On top of each upright of a paddock stand sits a block that holds the fork's slide bar. Work from the centre of the upright's top, which is a welded aluminium sheet box, 48.4 mm across the stand and 47 mm along it, with its corners rounded to 9 mm by the bends in the sheet.

The bar is 14 mm square steel, lies across the stand with its axis 14 mm above that top, and must slide freely, without turning, until an M8 screw presses on it from above. The screw gets 5 N m and is loosened for every different motorcycle. The fork puts 750 N on the bar, overload included, up to 69 mm from the block's side.

The block is coated together with the upright. Keep it within the upright's top and under 40 mm high. 4,000 a year.

The block is cut from 45 x 30 mm flat bar in 6061-T6, so only the ends are sawn and the corners milled. At 48.4 mm long it is flush with the upright's sides. The 45 mm face leaves a 1 mm ledge front and rear for the weld. Square corners would stand out about 3 mm beyond the rounded ones below, so the four vertical edges are milled to the same 9 mm. The bar's own 1 mm edge radius is carried on round these corners and the sawn ends, because the coat thins over a sharp edge.

The bar needs a square hole. I drill 15 mm and broach 14.5 mm square, so the broach cuts little more than the corners. The 0.5 mm of play lets the bar slide, and the flats stop it turning. The floor under the square is 7 mm thick: that puts the clamped bar's axis at 14 mm and keeps the bore away from the weld.

An M8 thread cut straight into aluminium would wear with repeated clamping. The top therefore has an M12 x 1.25 hole for a steel thread insert, tapped after welding. The 8.5 mm roof gives room for an insert 8 mm long.

CAD program (FreeCAD, mm):

```python
"""Head."""

import FreeCAD as App
import Part
from FreeCAD import Vector

TUBE = 40
SHEET = 4
JAW = TUBE + 0.4  # inside width of the upright, which fits over a 40 mm tube lower down
UPRIGHT_W = JAW + 2 * SHEET
CORNER_R = 9  # as the bends in the upright's sheet, so that no corner stands out over them
HEAD_L, HEAD_H, HEAD_R, HEAD_FLOOR = 45, 30, 1, 7  # stock flat bar
BAR = 14
BORE, BORE_PILOT = BAR + 0.5, 15  # square through the head, broached from a drilled hole
BORE_Z = HEAD_FLOOR + BORE / 2
INSERT_D = 12


def is_level(edge):
    return abs(edge.Vertexes[0].Z - edge.Vertexes[-1].Z) < 1e-6


head = Part.makeBox(UPRIGHT_W, HEAD_L, HEAD_H, Vector(-UPRIGHT_W / 2, -HEAD_L / 2, 0))
head = head.makeFillet(CORNER_R, [e for e in head.Edges if not is_level(e)])
head = head.makeFillet(HEAD_R, [e for e in head.Edges if is_level(e)])  # runs on round the corners and the ends

pilot = Part.makeCylinder(
    BORE_PILOT / 2, UPRIGHT_W, Vector(-UPRIGHT_W / 2, 0, BORE_Z), Vector(1, 0, 0)
)
square = Part.makeBox(
    UPRIGHT_W, BORE, BORE, Vector(-UPRIGHT_W / 2, -BORE / 2, BORE_Z - BORE / 2)
)
top_hole = Part.makeCylinder(INSERT_D / 2, HEAD_H / 2, Vector(0, 0, HEAD_H / 2))

result = head.cut(pilot).cut(square).cut(top_hole).removeSplitter()
Part.show(result)
```
